Show crews release a drone's arm by pulling a sliding cross pin back 6 mm with finger and thumb, one on each end of the pin, against a spring of up to 10 N in all. Design the grip for one end: it sits on the flat end of a 5 mm pin, tapped M3 to a depth of 7 mm, which stands 0.3 mm out from a bracket's cheek with a slot 5.2 mm high. A frame plate lies 9 mm above the pin's axis; the crew works in the dark with torches, the drone gets wet with dew, and 1,600 grips are needed a year.

Each finger pulls about 5 N, sideways to the pin, so the grip needs length and an edge more than strength. I turn it from 6061 bar, 11 mm in diameter and 10 mm long. That leaves 3.5 mm to the plate above, and the knob is too large to enter the 5.2 mm slot.

The middle is waisted to 9 mm between two full rims, which keeps a wet finger from slipping off the end. An M3 button screw holds the knob, with medium thread lock so that the motors' vibration doesn't loosen it. Its head sinks in a recess 6.5 mm wide and 5 mm deep, so nothing catches the finger. The remaining 5 mm web lets an M3 × 10 screw reach 5 mm into the pin.

Red anodising shows up in torchlight and protects the metal from dew.

The part in CadQuery (millimetres):

```python
"""Lock knob; its outer end lies on z = 0 and the pin's end on z = -10."""

import cadquery as cq

M3_CLEAR = 3.2
KNOB_D, KNOB_L, KNOB_WAIST, KNOB_RIM, KNOB_BORE, KNOB_WEB = 11, 10, 9, 3, 6.5, 5


def turned(points):
    """A body of revolution about z through (radius, z) corners."""
    return cq.Workplane("XZ").polyline(points).close().revolve(360, (0, 0, 0), (0, 1, 0))


KNOB_PROFILE = [(KNOB_D / 2 - 0.5, 0), (KNOB_D / 2, -0.5), (KNOB_D / 2, -KNOB_RIM + 0.5), (KNOB_WAIST / 2, -KNOB_RIM - 1),
                (KNOB_WAIST / 2, KNOB_RIM + 1 - KNOB_L), (KNOB_D / 2, KNOB_RIM - 0.5 - KNOB_L), (KNOB_D / 2, -KNOB_L)]

knob = (
    turned([(0, 0), *KNOB_PROFILE, (0, -KNOB_L)])
    .faces(">Z")
    .workplane(origin=(0, 0, 0))
    .cboreHole(M3_CLEAR, KNOB_BORE, KNOB_L - KNOB_WEB)
)

result = knob
```
